A formed ABS cover stands off from the plastic shell behind it. This part bridges the gap and lets the cover be locked from inside, by hand.

- Gap from the shell's outer face to the cover's inner face: 16.1 mm.
- The part stays on the cover, bonded to its inner face, which is slightly curved and not quite parallel to the shell.
- The shell is 3 mm thick with a 6.6 mm hole. An M5 thumb screw, 10 mm long under its collar, comes through it.
- The screw is undone at services, so the thread must last.
- Hand tightening pulls with about 500 N.
- Two posts a cover, two covers a robot: 400 a year.

Four hundred small turned-looking pieces a year could be moulded, but sintered PA12 needs no tool and bonds well enough for a part that is only pulled against the shell.

The shaft is 14 mm in diameter. Its end face rests on the shell round the 6.6 mm hole, so the screw's 500 N press on about 120 mm², or 4 MPa, and none of it reaches the glue. A 6 mm hole, 10 mm deep, takes a heat-set M5 insert 8 mm long; after the 3 mm wall, 7 mm of the screw is left to enter it.

Towards the cover the shaft widens to a 22 mm foot for glue area. The foot's face rises 1 mm to its middle, so it meets a curved or slightly tilted skin at the centre, and the glue fills the rest. Total length is 16.1 mm.

The model, in OpenSCAD:

```openscad
// Cover post.

$fn = 96;

COVER_FOOT = 22;
COVER_POST_D = 14;
COVER_POST_L = 16.1;
COVER_INSERT = [6, 5, 8];

eps = 0.01;

// The domed face that is bonded into a shin cover.
function cover_foot(height) = [
    [COVER_FOOT / 2, height - 1],
    [COVER_FOOT / 8, height]
];

module post() {
    difference() {
        rotate_extrude()
            polygon(concat(
                [
                    [0, 0],
                    [COVER_POST_D / 2, 0],
                    [COVER_POST_D / 2, COVER_POST_L - 7],
                    [COVER_FOOT / 2, COVER_POST_L - 3]
                ],
                cover_foot(COVER_POST_L),
                [[0, COVER_POST_L]]
            ));

        translate([0, 0, -eps])
            cylinder(d = COVER_INSERT[0], h = COVER_INSERT[2] + 2 + eps);
    }
}

post();
```
